Where a fibre in a 0.6 mm buffer leaves the steel flange behind its ferrule, it needs a smooth lead into the gentle bend that follows. The flange's rear face is the datum: its hole is 0.9 mm across and 3.1 deep with a 0.1 chamfer, and fibre epoxy will wet the joint. The flange retreats up to 0.8 mm at each mating, and the piece moves with it in a fixed slot, 1.9 wide and 1.2 high, that starts 0.8 behind the face, narrows to about 1.0 high, and opens into a chamber 9.4 behind; 2,000,000 are needed a year.

The fibre flexes here and the piece slides in its slot, so I choose PTFE, cut from extruded tube. One plain section needs no tool of its own, only a square cut.

The outside is 0.95 mm, which presses into the 0.9 mm hole with 0.05 of interference; the chamfer starts it. Epoxy does not hold on plain PTFE, so the tube is etched, and the fibre's adhesive then secures the joint. The 0.75 mm bore leaves 0.075 mm round the buffer behind the flange. Inside the flange the press closes the bore to about 0.69 mm, which leaves about 0.04 mm, still enough to thread the buffer while guiding it.

It is 6 mm long: 2 mm in the flange and 4 mm beyond. At full retreat its end is 4.8 mm behind the datum, still well inside the slot, where the height is about 1.1 mm, so it never rubs hard or reaches the chamber.

The part in CadQuery (millimetres):

```python
"""Guide tube.

y runs to the rear; the flange's rear face, the datum, lies at y = STEM_BACK, not at the origin.
"""

import cadquery as cq

STEM_BACK = 13.6
TUBE_D, TUBE_BORE, TUBE_L, TUBE_GRIP = 0.95, 0.75, 6, 2
TUBE_FRONT = STEM_BACK - TUBE_GRIP


def across(y):
    """The plane across the connector at y; its normal points to the rear."""
    return cq.Plane(origin=(0, y, 0), xDir=(1, 0, 0), normal=(0, 1, 0))


result = (
    cq.Workplane(across(TUBE_FRONT))
    .circle(TUBE_D / 2)
    .circle(TUBE_BORE / 2)
    .extrude(TUBE_L)
)
```
